- Last gear of a toy car's drive; it turns the rear axle and must not slip on it.
- Axle: 2.5 mm steel wire, knurled where the gear sits.
- Driven by a nylon pinion: 10 teeth, module 0.5, 20 degrees, profile shifted out by 0.3 module. Centre distance 11.1 mm, reduction 3.4:1.
- Along the axle, from the outer face of the pinion's own large wheel (0): the pinion's teeth run from 0 to 6.5, and a housing wall stands at 6.7. That wheel turns close beside the axle, so nothing may pass 0.
- Housing floor and roof: 10.3 mm from the axle's centre.
- Torque 18 mN m at most, both ways; about 860 rpm; greased.
- 200,000 a year.

A reduction of 3.4:1 from ten teeth means 34 teeth. Their standard centre distance is 11.0 mm, so the profile is shifted in by the 0.3 module that the pinion is shifted out, and 0.1 mm remains as play.

Acetal runs well against the nylon pinion, and moulding gives teeth and bore in one shot. The teeth are 4 mm wide: 18 mN m at a radius of 8.5 mm is 2.1 N, or about 3.5 MPa at the root with a form factor of 0.3.

A ring-shaped recess leaves a 1.8 mm web and a 1.2 mm rim, so no thick mass sinks and pulls the teeth out of round. The hub runs on 1 mm past the teeth for a 5 mm grip. Its 2.45 mm bore presses on the knurl, with a lead-in at one end.

The model, in build123d:

```python
"""Axle gear. Its axis is z; the brief's 0, the outer face of the pinion's large wheel, lies at z = 9.2, and the housing wall is toward +z."""

from math import acos, cos, degrees, pi, radians, sin, sqrt, tan
from build123d import *

DRAFT = 1
SIDES = (1, -1)
AXLE_D = 2.5
MODULE = 0.5
BACKLASH = 0.06
PINION_TEETH = 10
SHIFT = {8: 0.4, 10: 0.3}
AXLE_GEAR_TEETH = 34
AXLE_GEAR_X = (10.6, 14.6)


def level(z):
    """The sketch plane (x, y) at that height."""
    return Plane.XY.offset(z)


def lean(height, draft=DRAFT):
    return abs(height) * tan(radians(draft))


def polar(r, angle, centre=(0, 0)):
    return centre[0] + r * cos(radians(angle)), centre[1] + r * sin(radians(angle))


def corners(outline):
    """For each corner (a, b, radius): its point, the ways in and out, and its radius."""
    points = [Vector(*p[:2]) for p in outline]
    return [(p, (p - points[k - 1]).normalized(), (points[(k + 1) % len(points)] - p).normalized(), (*outline[k], 0)[2]) for k, p in enumerate(points)]


def loop(plane, outline):
    """The closed wire of an outline, with its corners rounded."""
    ends, edges = [], []
    for p, a, b, r in corners(outline):
        half = acos(max(min(a.dot(b), 1), -1)) / 2
        ends.append((p - a * r * tan(half), p + (b - a).normalized() * r * (1 / cos(half) - 1), p + b * r * tan(half)) if r else (p, None, p))
    for (start, middle, end), following in zip(ends, ends[1:] + ends[:1]):
        edges += [Edge.make_three_point_arc(start, middle, end)] if middle is not None else []
        edges.append(Edge.make_line(end, following[0]))
    return plane * Wire(edges)


def cone(plane, at, d, height, draft=DRAFT):
    """A circle extruded; with draft it narrows away from its plane."""
    base = Plane(plane.from_local_coords(at[:2]), plane.x_dir, plane.z_dir * (1 if height > 0 else -1))
    return Solid.make_cone(d / 2, d / 2 - lean(height, draft), abs(height), base) if draft else Solid.make_cylinder(d / 2, abs(height), base)


def spun(profile, axis=Plane.XY):
    """An outline (radius, height) revolved about the plane's normal."""
    return Solid.revolve(Face(loop(Plane(axis.origin, axis.x_dir, -axis.y_dir), profile)), 360, Axis(axis.origin, axis.z_dir))


def bosses(plane, spots, d, height, draft=DRAFT):
    add([cone(plane, at, d, height, draft) for at in spots])


def remove(*shapes):
    add(list(shapes), mode=Mode.SUBTRACT)


def gear_wire(teeth, shift, z=0, module=MODULE, only=None, phase=0):
    """Involute teeth of 20 degrees; with only, so many of them on a plain disc."""
    pitch = module * teeth / 2
    base, root, tip = pitch * cos(radians(20)), pitch + module * (shift - 1.25), pitch + module * (shift + (0.78 if teeth < 12 else 1))
    involute = lambda r: sqrt(r * r - base * base) / base - acos(base / r)
    half = lambda r: degrees((pi / 2 + 2 * shift * tan(radians(20)) - BACKLASH / MODULE) / teeth + involute(pitch) - involute(max(r, base)))
    foot, count, edges = max(base, root), only or teeth, []
    for k in range(count):
        middle = phase + k * 360 / teeth
        at = lambda r, s: (*polar(r, middle + s * half(r)), z)
        for s in SIDES:
            edges.append(Edge.make_three_point_arc(at(foot, s), at(foot + 0.45 * (tip - foot), s), at(tip, s)))
            edges += [Edge.make_line(at(root, s), at(foot, s))] if foot > root else []
        following = phase + (360 if k == count - 1 else (k + 1) * 360 / teeth)
        edges += [Edge.make_line(at(tip, -1), at(tip, 1)), Edge.make_three_point_arc(at(root, 1), (*polar(root, (middle + following) / 2), z), (*polar(root, following - half(root)), z))]
    return Wire.combine(edges)[0]


def spur(teeth, shift, z0, z1, **how):
    extrude(Face(gear_wire(teeth, shift, z0, **how)), z1 - z0, dir=(0, 0, 1))


def hub_bore(d, z0, z1):
    remove(spun([(0, z0), (d / 2 + 0.2, z0), (d / 2, z0 + 0.3), (d / 2, z1), (0, z1)]))


z0, z1 = AXLE_GEAR_X
with BuildPart() as gear:
    spur(AXLE_GEAR_TEETH, -SHIFT[PINION_TEETH], z0, z1)
    remove(spun([(2.9, z1), (6.5, z1), (6.4, z0 + 1.8), (3, z0 + 1.8)]))
    bosses(level(z1), [(0, 0)], 5.2, 1)
    hub_bore(AXLE_D - 0.05, z0, z1 + 1)  # pressed on the axle's knurl

result = gear.part
```
